We need the strut that carries engine thrust from a level aluminium plate up to a spherical liquid-oxygen tank. The tank is aluminium 6061, 318 mm in outside radius with a 5 mm wall.

With the tank's centre as datum and z up, the strut's centreline starts on the plate at (92, −118, −513) mm and ends on the tank at (55, −150, −275). Both joints are permanent and rigid.

The worst axial load is 2.2 kN, push or pull, when thrust and a gimbal actuator's peak act together. The upper end is at −183 °C while the lower end is near the engine. Four of this hand go into each vehicle, and we build one vehicle a year.

Joining a sphere to a plate at a slant suggests a curved cut, but two plane cuts do the job here. The lower cut is level. The upper one is tangent to the tank, and over so small a footprint the sphere curves away by less than 0.5 mm at the rim, which the weld fills.

I use 28 × 2.5 mm tube in 6061-T6. It welds to a tank of the same alloy, shrinks with it in the cold and stays tough at −183 °C.

The centreline is 243 mm long. The wall's area is 200 mm², so 2.2 kN gives 11 MPa. Strength would allow a thinner tube; this wall is easier to weld to the 5 mm shell.

Each end is a plain mitre on the saw: 11.6° off square at the plate and 35.8° at the tank. A jig sets the turn between them: seen from the upper end, that end's longest point lies 126.5° clockwise from the lower end's.

A 3 mm hole through one wall, 20 mm up from the lower end, vents the tube. Without it, a tube welded all round at both ends traps air, which heats and blows through the last of the weld. The hole is drilled before welding, on the side of the upper end's longest point, so that it faces away from the engine and a little down. Even if the hole triples the stress at its edge, that is only about 34 MPa.

The part in FreeCAD (millimetres):

```python
"""Right thrust tube.

It is built along its own z, from the centre of its lower end. The heights in the constants
count from 1440 below the tank's centre.
"""

import math
import FreeCAD as App
import Part
from FreeCAD import Vector


def leg_of(hypotenuse, other):
    return math.sqrt(hypotenuse**2 - other**2)


TANK_R = 318
Z_LOX = 1440
CLEVIS_H = 30
Z_GIMBAL = 885
Z_THRUST = Z_GIMBAL + CLEVIS_H
THRUST_T = 12
THRUST_TUBE_D, THRUST_TUBE_WALL = 28, 2.5
VENT_D, VENT_AT = 3, 20  # along the tube from its lower end; drilled before welding, to let the hot air out
THRUST_FOOT = Vector(92, -118, Z_THRUST + THRUST_T)
THRUST_HEAD = Vector(55, -150, Z_LOX - leg_of(TANK_R - 0.2, math.hypot(55, 150)))


def facing(origin, z_dir):
    """The place at origin whose z points along z_dir, with x as near to the x axis as it can be."""
    return App.Placement(origin, App.Rotation(Vector(1, 0, 0), Vector(), z_dir, "ZXY"))


def thrust_tube_place(side):
    foot, head = (Vector(side * p.x, p.y, p.z) for p in (THRUST_FOOT, THRUST_HEAD))
    return facing(foot, head - foot)


def thrust_tube_cuts(side):
    """The planes of a thrust tube's two ends, in its own coordinates, looking into the tube."""
    place, head = thrust_tube_place(side), Vector(side * THRUST_HEAD.x, THRUST_HEAD.y, THRUST_HEAD.z)
    ends = (App.Placement(place.Base, App.Rotation()), facing(head, head - Vector(0, 0, Z_LOX)))
    return [place.inverse() * end for end in ends]


side = 1

length = (THRUST_HEAD - THRUST_FOOT).Length
start = Vector(0, 0, -length)
tube = Part.makeCylinder(THRUST_TUBE_D / 2, 3 * length, start)
tube = tube.cut(Part.makeCylinder(THRUST_TUBE_D / 2 - THRUST_TUBE_WALL, 3 * length, start))

# keep what lies on the inner side of both end planes
size = 4 * length
for end in thrust_tube_cuts(side):
    keep = Part.makeBox(size, size, size, Vector(-size / 2, -size / 2, 0))
    tube = tube.common(keep.transformed(end.toMatrix()))

# from the bore out through one wall
tube = tube.cut(Part.makeCylinder(VENT_D / 2, THRUST_TUBE_D, Vector(0, 0, VENT_AT), Vector(0, -1, 0)))

result = tube
Part.show(result)
```
